- Job: carry a table clamp's force from one leg of a hand-cranked kitchen machine to the two rubber feet on that side.
- Datum: the line through both feet, midway between them.
- Feet: centres 52 mm each way. Each is 20 mm across the line, 18 mm along it and 7.5 mm high, with a 6 mm stud on top whose barb is 6.9 mm across.
- Above: the machine's 1 mm steel base, underside 9 mm over the table, flat to 61 mm each way along the line and 12 mm outboard. It shares the bending.
- Two M4 screws come up 18 mm each way, 3.2 mm outboard of the line.
- Load: 300 to 500 N down in normal use, 1200 N with the clamp hand-tight, through a leg 50 mm long centred on the datum.
- Dry kitchen, flour, brushing.
- 200,000 a year.

This is a short beam, loaded in the middle and held at the feet. At 500 N each foot takes 250 N, 27 mm from the leg's end: 6.8 N m.

A flat 1.5 mm strip, 23 mm wide, would see 780 MPa. I fold it into a channel 6.5 mm deep with a section modulus of 31 mm³, which brings that to about 220 MPa before the base takes its share. At 1200 N, the clamp hand-tight, the moment is 16.2 N m and the channel alone would see about 520 MPa. DC01 yields at 280 MPa at most and would stay bent, so the plate is S550MC: it yields at 550 MPa and folds to the 1.5 mm inside radius. Without the base's share that leaves little to spare. The flanges end 2.5 mm above the table, so they land on it before the plate can bend far. Lasting set is to be tested.

The flanges are 20 mm apart inside, so they also hold the feet. Each stud hole is 6 mm and countersunk from above, which gives the barb a seat below the base.

The steel, hot-rolled and bought pickled, is pierced and folded in a progressive die, then nickelled. Length is 118 mm, inside the base's flat.

The model, in FreeCAD:

```python
"""Foot plate. A channel along x that carries the table clamp's force from the leg to the feet, which sit between its flanges.

The origin is midway between the feet, halfway through the top's thickness; y points outboard.
SCREW_X and FOOT_X are measured from the machine's middle; SCREW_Y and FOOT_Y run along the plate's x.
"""

import FreeCAD as App
import Part
from FreeCAD import Vector

SIDES = (1, -1)  # both ways along x
SCREW_X = 81.7
SCREW_Y = 18
SCREW_HOLE = 4.5
FOOT_X = 78.5
FOOT_Y = 52
FOOT_L = 20
FOOT_STUD_D = 6
FOOT_SINK = 0.9
FOOT_PLATE_T, FOOT_PLATE_L, FOOT_PLATE_H = 1.5, 118, 6.5  # S550MC: fold it no tighter inside than its thickness


def channel(width, height, radius):
    """A bar along x that stands on the flanges' lower edge, with its upper edges rounded."""
    bottom = FOOT_PLATE_T / 2 - FOOT_PLATE_H
    bar = Part.makeBox(FOOT_PLATE_L, width, height, Vector(-FOOT_PLATE_L / 2, -width / 2, bottom))
    upper = [
        e
        for e in bar.Edges
        if e.BoundBox.XLength > FOOT_PLATE_L / 2 and e.BoundBox.ZMin > bottom + height / 2
    ]
    return bar.makeFillet(radius, upper)


plate = channel(FOOT_L + 2 * FOOT_PLATE_T, FOOT_PLATE_H, 2 * FOOT_PLATE_T).cut(
    channel(FOOT_L, FOOT_PLATE_H - FOOT_PLATE_T, FOOT_PLATE_T)
)

top = FOOT_PLATE_T / 2
down = Vector(0, 0, -1)
for s in SIDES:
    screw = Vector(s * SCREW_Y, SCREW_X - FOOT_X, top)
    plate = plate.cut(Part.makeCylinder(SCREW_HOLE / 2, FOOT_PLATE_H, screw, down))

    foot = Vector(s * FOOT_Y, 0, top)
    plate = plate.cut(Part.makeCylinder(FOOT_STUD_D / 2, FOOT_PLATE_H, foot, down))
    plate = plate.cut(
        Part.makeCone(FOOT_STUD_D / 2 + FOOT_SINK, FOOT_STUD_D / 2, FOOT_SINK, foot, down)
    )

result = plate
Part.show(result)
```
